A 100 W servo motor turns on this piece at up to 5,000 r/min, with 0.95 N m peak torque, 88 N across the tip and 59 N of thrust either way. From the flange face, rearward positive, it carries the customer's 8 h6 coupling from −25 to −6 mm, an oil seal for 10 mm with its lip near −0.4, a 10 mm bore bearing from 3.4 to 9.4 that locates it both ways, a bonded rotor pack of 10 mm bore from 12.3 to 53.3 with a 3 × 3 × 32 mm key centred at 32.8, an 8 mm bore bearing from 56.4 to 62.4, and an encoder hub of 6.02 mm bore, 4.2 mm deep, from 66, held by a central M2.5 screw. The coupling end may run out by 0.02 mm; 100,000 a year.

The run-out limit asks for all seats to be ground between centres, so both ends have centre holes. The shaft is turned from C45, which can be induction-hardened where the seal's lip runs.

Diameters step 8, 10, 12, 10, 8 and 6 mm. The 12 mm collar backs the front bearing, and a circlip groove in front of it locks it the other way. The collar's rear face is the stop for the rotor pack.

Bearing seats are 0.005 mm over size for a tight ring. The rotor seat is 9.98 mm, so parts slide on with adhesive and the key carries torque. Run-out grooves at four shoulders let the wheel finish the seats beside them.

The 8 mm step, 22 mm from the tip, has the highest nominal stress: 32 × 88 × 22 / (π × 8³) = 39 MPa, low for C45. It has a 0.5 mm radius.

CAD program (FreeCAD, mm):

```python
"""Shaft."""

import math
import FreeCAD as App
import Part
from FreeCAD import Vector

SHAFT_D, SHAFT_OUT = 8, 25
LEAD_IN = 0.3
FRONT_BEARING, REAR_BEARING = (10, 22, 6), (8, 19, 6)  # 6900 and 698
FRONT_BEARING_Z, REAR_BEARING_Z = 3.4, 56.4
K5, SLIDING = 0.005, 0.02  # inner rings are tight; bonded seats slide together
CLIP_GROOVE_W = 1.1
SHAFT_GROOVE_D = 9.6
STACK_Z, SHEET_T, SHEETS = 15.8, 0.5, 68  # the stator's stack of sheets; the rotor's two cores start level with it and are together as long
STACK_L = SHEETS * SHEET_T
ROW_L = STACK_L / 2
CORE_BORE = 10
ROTOR_KEY = (3, 32)
KEYWAY_FLOOR = 3.2
BALANCE_T = 3.5
STEP_Z, STEP_R, TIP_CHAMFER = -3, 0.5, 0.5
CENTRE_HOLE = (2, 4.25, 4.5)  # DIN 332 A: pilot, mouth, depth
COLLAR_D, STUB_D, STUB_Z, STUB_END = 12, 6, 66, 70
UNDERCUT, STUB_TAP, STUB_DRILL, STUB_CENTRE = 0.2, 5.4, 6.8, 3.2
UP, DOWN = Vector(0, 0, 1), Vector(0, 0, -1)


def slope(length, angle):
    return length * math.tan(math.radians(angle))


def section(*points):
    """A run of lines in half the section of a round body, from (diameter, z) points."""
    return Part.makePolygon([Vector(d / 2, 0, z) for d, z in points])


def drilled(d, depth, angle=140):
    """A blind hole below z = 0 that ends in the drill's point."""
    hole = Part.makeCylinder(d / 2, depth, Vector(0, 0, 0), DOWN)
    point = Part.makeCone(d / 2, 0, slope(d / 2, 90 - angle / 2), Vector(0, 0, -depth), DOWN)
    return hole.fuse(point)


def tapped(d, pitch, thread, depth):
    """A blind tapped hole below z = 0."""
    return drilled(d - pitch, depth).fuse(Part.makeCylinder(d / 2, thread, Vector(0, 0, 0), DOWN))


SEAT_D, CORE_SEAT_D, JOURNAL_D = FRONT_BEARING[0] + K5, CORE_BORE - SLIDING, REAR_BEARING[0] + K5
COLLAR_Z, COLLAR_END, KEY_Z = FRONT_BEARING_Z + FRONT_BEARING[2], STACK_Z - BALANCE_T, STACK_Z + ROW_L
SHAFT_GROOVES = [(SHAFT_GROOVE_D, FRONT_BEARING_Z - CLIP_GROOVE_W), (FRONT_BEARING[0] - 2 * UNDERCUT, COLLAR_Z - CLIP_GROOVE_W),
                 (CORE_BORE - 2 * UNDERCUT, COLLAR_END), (REAR_BEARING[0] - 2 * UNDERCUT, REAR_BEARING_Z), (STUB_D - 2 * UNDERCUT, STUB_Z)]


def make_rotor_key():
    side, length = ROTOR_KEY
    r, h = side / 2, (length - side) / 2
    outline = Part.Wire([
        Part.LineSegment(Vector(0, r, -h), Vector(0, r, h)).toShape(),
        Part.Arc(Vector(0, r, h), Vector(0, 0, h + r), Vector(0, -r, h)).toShape(),
        Part.LineSegment(Vector(0, -r, h), Vector(0, -r, -h)).toShape(),
        Part.Arc(Vector(0, -r, -h), Vector(0, 0, -h - r), Vector(0, r, -h)).toShape()])
    return Part.Face(outline).extrude(Vector(side, 0, 0))


tip, c, (pilot, mouth, depth) = -SHAFT_OUT, LEAD_IN, CENTRE_HOLE
front = section(
    (0, tip), (SHAFT_D - 2 * TIP_CHAMFER, tip), (SHAFT_D, tip + TIP_CHAMFER), (SHAFT_D, STEP_Z - STEP_R))
bend = STEP_R * (1 - math.sqrt(0.5))
step = Part.Arc(
    Vector(SHAFT_D / 2, 0, STEP_Z - STEP_R),
    Vector(SHAFT_D / 2 + bend, 0, STEP_Z - bend),
    Vector(SHAFT_D / 2 + STEP_R, 0, STEP_Z)).toShape()
rear = section(
    (SHAFT_D + 2 * STEP_R, STEP_Z), (SEAT_D - 2 * c, STEP_Z), (SEAT_D, STEP_Z + 2 * c),
    (SEAT_D, COLLAR_Z), (COLLAR_D, COLLAR_Z), (COLLAR_D, COLLAR_END), (CORE_SEAT_D, COLLAR_END), (CORE_SEAT_D, REAR_BEARING_Z - 1),
    (CORE_SEAT_D - 2 * c, REAR_BEARING_Z), (JOURNAL_D, REAR_BEARING_Z), (JOURNAL_D, STUB_Z - c), (JOURNAL_D - 2 * c, STUB_Z),
    (STUB_D, STUB_Z), (STUB_D, STUB_END - c), (STUB_D - 2 * c, STUB_END), (0, STUB_END), (0, tip))
half = Part.Face(Part.Wire(front.Edges + [step] + rear.Edges))
shaft = half.revolve(Vector(0, 0, 0), UP, 360)

for root, z in SHAFT_GROOVES:
    base = Vector(0, 0, z)
    ring = Part.makeCylinder(COLLAR_D / 2, CLIP_GROOVE_W, base).cut(Part.makeCylinder(root / 2, CLIP_GROOVE_W, base))
    shaft = shaft.cut(ring)

shaft = shaft.cut(Part.makeCone(mouth / 2, 0, slope(mouth / 2, 60), Vector(0, 0, tip), UP))
shaft = shaft.cut(drilled(pilot, depth).rotated(Vector(0, 0, 0), Vector(1, 0, 0), 180).translated(Vector(0, 0, tip)))
shaft = shaft.cut(tapped(2.5, 0.45, STUB_TAP, STUB_DRILL).translated(Vector(0, 0, STUB_END)))
shaft = shaft.cut(Part.makeCone(STUB_CENTRE / 2, 0, slope(STUB_CENTRE / 2, 60), Vector(0, 0, STUB_END), DOWN))
shaft = shaft.cut(make_rotor_key().translated(Vector(KEYWAY_FLOOR, 0, KEY_Z)))

result = shaft.removeSplitter()
Part.show(result)
```
